We need the upper bending tool for a press brake. Seven stand end to end to fill 3,150 mm, and our mill takes 500 mm at most.

Datum: the bend line, and the underside of the tool holder. The holder's flat underside runs from 10 mm in front of the bend line to 30 behind. The clamp takes a tang 13 thick and 30 high, from 10 to 23 in front of the bend line. A safety tongue needs a groove in the tang's front face, 5 to 13 above the datum and 3 deep.

The load is 413 N per mm of length. The die below has a 16 mm vee of 82°. At the very end of its travel the holder stops 148 mm above the die's top; the tool must bottom with at least 5 mm of travel left. Make 420 a year.

Each segment is 450 mm long, which fits the mill and fills the row with seven. The steel is 42CrMo4, sawn from bar and milled. Only the tip is induction-hardened and ground, because that is where sheet rubs and the load concentrates: 413 N/mm on a 1 mm flat is 413 MPa.

The tip lies exactly under the middle of the 20 mm shoulder, so the force goes straight up into the holder at 413/20 = 21 MPa and the tang only locates and hangs the tool.

From shoulder to tip it measures 164 mm. The flat bottoms 8.6 mm down in the vee, so 7.4 mm of travel is left. The body is 33 mm thick and tapers to the tip at about 33° included, far inside the 82° vee, which leaves room for the sheet's rising sides. The groove is a plain 8 by 3 mm slot along the tang.

The model, in OpenSCAD:

```openscad
// Punch, as it hangs in the press: the bend line is y = 0 with the front toward -y, and the holder's underside is z = 1010.

$fn = 96;
eps = 0.01;

BEND_LENGTH = 3150;
HOLDER_Y = -10;
HOLDER_Z = 1010;
SEGMENT = BEND_LENGTH / 7;
TANG_T = 13;
TANG_H = 30;
SAFETY_GROOVE = [1015, 1023, 3];  // from z, to z, depth
PUNCH_BACK = 10;
PUNCH_TIP = 846;
PUNCH_KNEES = [919, 880];  // z at the front, z at the back
TANG_FACE = HOLDER_Y - TANG_T;
PUNCH_FLAT = 1;

// Corners are (y, z)
PUNCH = [
    [-PUNCH_FLAT / 2, PUNCH_TIP],
    [PUNCH_FLAT / 2, PUNCH_TIP],
    [PUNCH_BACK, PUNCH_KNEES[1]],
    [PUNCH_BACK, HOLDER_Z],
    [HOLDER_Y, HOLDER_Z],
    [HOLDER_Y, HOLDER_Z + TANG_H],
    [TANG_FACE, HOLDER_Z + TANG_H],
    [TANG_FACE, PUNCH_KNEES[0]]
];

module punch_profile() {
    difference() {
        polygon(PUNCH);
        translate([TANG_FACE - eps, SAFETY_GROOVE[0]])
            square([SAFETY_GROOVE[2] + eps, SAFETY_GROOVE[1] - SAFETY_GROOVE[0]]);
    }
}

module punch() {
    rotate([90, 0, 90])
        linear_extrude(height = SEGMENT, center = true)
            punch_profile();
}

punch();
```
